- Closes the rear of a servo motor over its encoder and carries the encoder cable's outlet.
- Measure rearward from the joint with the rear shield, and from the shaft axis.
- Rear shield: spigot 53.96 mm across, 3.5 mm long, with O-ring; M3 threads at (±17, ±26.5); a 2 mm dowel standing out 2.75 mm at (-27.7, 10).
- Inside: encoder 35 mm across, reaching 28 mm back; a loop of cable cores to 34 mm back, within 20.5 mm of the axis.
- Outlet on the left: foot 24 x 28.2 mm on a flat 29 mm from the axis; M3 screws 23 mm back, ±9.3 mm across, with 4.6 mm of thread to engage. A plug of 9.4 x 4.6 mm passes between them.
- Corners: the motor's four M5 mounting screws, with heads 8.5 mm across, go in from the rear past the cover, at (±24.75, ±24.75).
- Room: 62 x 62 mm, 50 mm long. Splashing water, IP64.
- Yearly need: 20,000.

A closed cup with a round inside and a square outside suits die casting. In A380 only the fits, the outlet's flat and the holes need cutting. The outside has 1° of draft and the room 1.5°.

The cover is 39.5 mm long. Its 2.5 mm floor leaves 37 mm inside, 3 mm more than the cable loop needs. The mouth is bored to 54 mm for the spigot and its O-ring. Four corner notches, 4.3 mm deep, sink the screw heads, and stock M3 x 40 screws then reach 4.8 mm into the shield.

The left side leans by its draft, so a true flat is milled for the outlet, 29 mm from the axis. A 13 x 8 mm slot in it passes the plug. Two ribs inside thicken the wall behind the outlet's screws. Their holes are tapped 5.4 mm deep and stay blind, so no water gets in along the threads.

CAD program (FreeCAD, mm):

```python
"""Encoder cover. Its closed rear face lies on z = 0 and its joint with the rear shield at z = 39.5; the left side faces -x."""

import math
import FreeCAD as App
import Part
from FreeCAD import Vector

FRAME = 60
FLAT = 40.5  # width of each side between the corner reliefs
RELIEF_R = 4  # the reliefs clear the 8.5 heads of the M5 mounting screws (ISO 4762)
EDGE_R = 1
DRAFT = 1  # outside of the casting
SCREW_OUT, SCREW_ACROSS = 26.5, 17  # the left and right sides are where the rear shield has its own tie screws; the cover screws are in the other two
M3_CLEAR = 3.4
LEAD_IN = 0.5
M3_DRILL, RUN_OUT = 2.5, 0.8  # a blind hole is drilled so much deeper than it is tapped
DOWEL_CLEAR = 2.1
DOWEL_PLACE = (-27.7, 10)
DOWEL_ROOM = 3.2
COVER_L = 39.5
COVER_BORE = 54
BOSS_D = 7
COVER_FLOOR, COVER_SEAT_L, COVER_STEP, COVER_DRAFT_IN = 2.5, 4.2, 0.6, 1.5
COVER_RIB_X = 21.3
NOTCH_DEPTH, NOTCH_ROOM = 4.3, 3.8
PAD_X, PAD_W, PAD_TOP, PAD_R = 29, 26, 34.5, 3.5  # milled flat under the encoder outlet
CABLE_SLOT_L, CABLE_SLOT_W = 13, 8  # passes the lead plug
SIGNAL_THREAD_L = 5.4
SIGNAL_AT = 16.5  # above the cover's rear face
SIGNAL_SCREW_Y = 9.3
TIE_PLACES = [(sx * SCREW_OUT, sy * SCREW_ACROSS) for sx in (1, -1) for sy in (1, -1)]
COVER_PLACES = [(y, x) for x, y in TIE_PLACES]


def tan(degrees):
    return math.tan(math.radians(degrees))


def spun(point, degrees):
    """The point turned about z; what follows x and y stays."""
    c, s = math.cos(math.radians(degrees)), math.sin(math.radians(degrees))
    return (point[0] * c - point[1] * s, point[0] * s + point[1] * c, *point[2:])


def outline(corners, z=0):
    """A closed wire at height z through corners (x, y) or (x, y, radius)."""
    points = [Vector(c[0], c[1], z) for c in corners]
    bends = []
    for k, corner in enumerate(corners):
        p = points[k]
        if not corner[2:]:
            bends.append((p,))
            continue
        radius = corner[2]
        back = (points[k - 1] - p).normalize()
        ahead = (points[(k + 1) % len(points)] - p).normalize()
        half = back.getAngle(ahead) / 2
        reach = radius / math.tan(half)
        middle = p + (back + ahead).normalize() * (radius / math.sin(half) - radius)
        bends.append((p + back * reach, middle, p + ahead * reach))
    edges = []
    for bend, following in zip(bends, bends[1:] + bends[:1]):
        if len(bend) == 3:
            edges.append(Part.Arc(*bend).toShape())
        edges.append(Part.LineSegment(bend[-1], following[0]).toShape())
    return Part.Wire(edges)


def turned(corners):
    """Half a section (radius, z), revolved about z."""
    section = Part.Face(outline(corners).rotated(Vector(0, 0, 0), Vector(1, 0, 0), 90))
    return section.revolve(Vector(0, 0, 0), Vector(0, 0, 1), 360)


def grown(corners, out):
    """The corners with every side moved outward by out; rounded corners keep their centres."""
    area = sum(a[0] * b[1] - a[1] * b[0] for a, b in zip(corners, corners[1:] + corners[:1]))
    moved = []
    for a, p, b in zip(corners[-1:] + corners[:-1], corners, corners[1:] + corners[:1]):
        u = Vector(p[0] - a[0], p[1] - a[1], 0).normalize()
        v = Vector(b[0] - p[0], b[1] - p[1], 0).normalize()
        bend = math.copysign(1, area) * (u.x * v.y - u.y * v.x)  # negative at an inside corner
        shift = (u - v) * (out / bend)
        radius = [r + math.copysign(1, bend) * out for r in p[2:]]
        moved.append((p[0] + shift.x, p[1] + shift.y, *radius))
    return moved


def drafted(corners, z, height, angle):
    """The outline at z drawn along z by height; its sides lean inward by angle, or outward if that is negative."""
    end = grown(corners, -abs(height) * tan(angle))
    return Part.makeLoft([outline(corners, z), outline(end, z + height)], True, True)


def frame_corners():
    """The relieved square."""
    relief = [(FRAME / 2, FLAT / 2, EDGE_R), (FLAT / 2, FLAT / 2, RELIEF_R), (FLAT / 2, FRAME / 2, EDGE_R)]
    return [spun(c, 90 * k) for k in range(4) for c in relief]


def blind_m3(x, y, z, length):
    """A blind M3 hole that runs in from the left side, with the drill's run-out and point."""
    drill, floor = M3_DRILL / 2, length + RUN_OUT
    hole = turned([(0, -1), (3 / 2, -1), (3 / 2, length), (drill, length), (drill, floor), (0, floor + drill / tan(70))])
    return hole.rotated(Vector(0, 0, 0), Vector(0, 1, 0), 90).translated(Vector(x, y, z))


def open_corner(place, room):
    """Corners of a recess round a screw's head that opens to the two nearest faces."""
    (x, y), sx, sy = place, math.copysign(1, place[0]), math.copysign(1, place[1])
    return [(x - sx * room, y - sy * room, room - 0.6), (x + sx * 2 * room, y - sy * room), (x + sx * 2 * room, y + sy * 2 * room), (x - sx * room, y + sy * 2 * room)]


def cover_room():
    """The floor of the cast room in the cover, from its rim to the axis."""
    r, z = COVER_BORE / 2 - COVER_STEP, COVER_L - COVER_SEAT_L
    return [(r - (z - COVER_FLOOR) * tan(COVER_DRAFT_IN), COVER_FLOOR, 2), (0, COVER_FLOOR)]


def cast_cover():
    """The cover before its seat, flat and holes are cut."""
    mouth = (COVER_BORE / 2 - COVER_STEP + COVER_SEAT_L * tan(COVER_DRAFT_IN), COVER_L)
    cover = drafted(frame_corners(), COVER_L, -COVER_L, DRAFT)
    cover = cover.cut(turned([(0, COVER_L), mouth, *cover_room()]))
    for y in (SIGNAL_SCREW_Y, -SIGNAL_SCREW_Y):  # ribs that take the outlet's blind holes
        rib = [(-COVER_BORE / 2, y - BOSS_D / 2), (-COVER_RIB_X, y - BOSS_D / 2, 2), (-COVER_RIB_X, y + BOSS_D / 2, 2), (-COVER_BORE / 2, y + BOSS_D / 2)]
        cover = cover.fuse(drafted(rib, SIGNAL_AT + BOSS_D / 2, COVER_FLOOR - 0.5 - SIGNAL_AT - BOSS_D / 2, -COVER_DRAFT_IN))
    cover = cover.removeSplitter()
    for place in COVER_PLACES:
        cover = cover.cut(drafted(open_corner(place, NOTCH_ROOM), 0, NOTCH_DEPTH, 5))
    return cover


seat, floor = COVER_BORE / 2, COVER_L - COVER_SEAT_L
cover = cast_cover()
cover = cover.cut(turned([(0, COVER_L), (seat + LEAD_IN, COVER_L), (seat, COVER_L - LEAD_IN), (seat, floor), (0, floor)]))
for x, y in COVER_PLACES:
    cover = cover.cut(Part.makeCylinder(M3_CLEAR / 2, COVER_L + 2, Vector(x, y, -1)))
cover = cover.cut(Part.makeCylinder(DOWEL_CLEAR / 2, DOWEL_ROOM, Vector(*DOWEL_PLACE, COVER_L - DOWEL_ROOM)))

pad = Part.makeBox(1, PAD_W, 2 * PAD_TOP, Vector(-PAD_X - 1, -PAD_W / 2, -PAD_TOP))
pad = pad.makeFillet(PAD_R, [e for e in pad.Edges if e.BoundBox.XLength > 0.5])
cover = cover.cut(pad)

side, end = CABLE_SLOT_W / 2, (CABLE_SLOT_L - CABLE_SLOT_W) / 2
low, high = SIGNAL_AT - end, SIGNAL_AT + end
slot = Part.Wire([
    Part.LineSegment(Vector(0, side, low), Vector(0, side, high)).toShape(),
    Part.Arc(Vector(0, side, high), Vector(0, 0, high + side), Vector(0, -side, high)).toShape(),
    Part.LineSegment(Vector(0, -side, high), Vector(0, -side, low)).toShape(),
    Part.Arc(Vector(0, -side, low), Vector(0, 0, low - side), Vector(0, side, low)).toShape(),
])
cover = cover.cut(Part.Face(slot).extrude(Vector(-FRAME, 0, 0)))

for side in (1, -1):
    cover = cover.cut(blind_m3(-PAD_X, side * SIGNAL_SCREW_Y, SIGNAL_AT, SIGNAL_THREAD_L))

result = cover.removeSplitter()
Part.show(result)
```
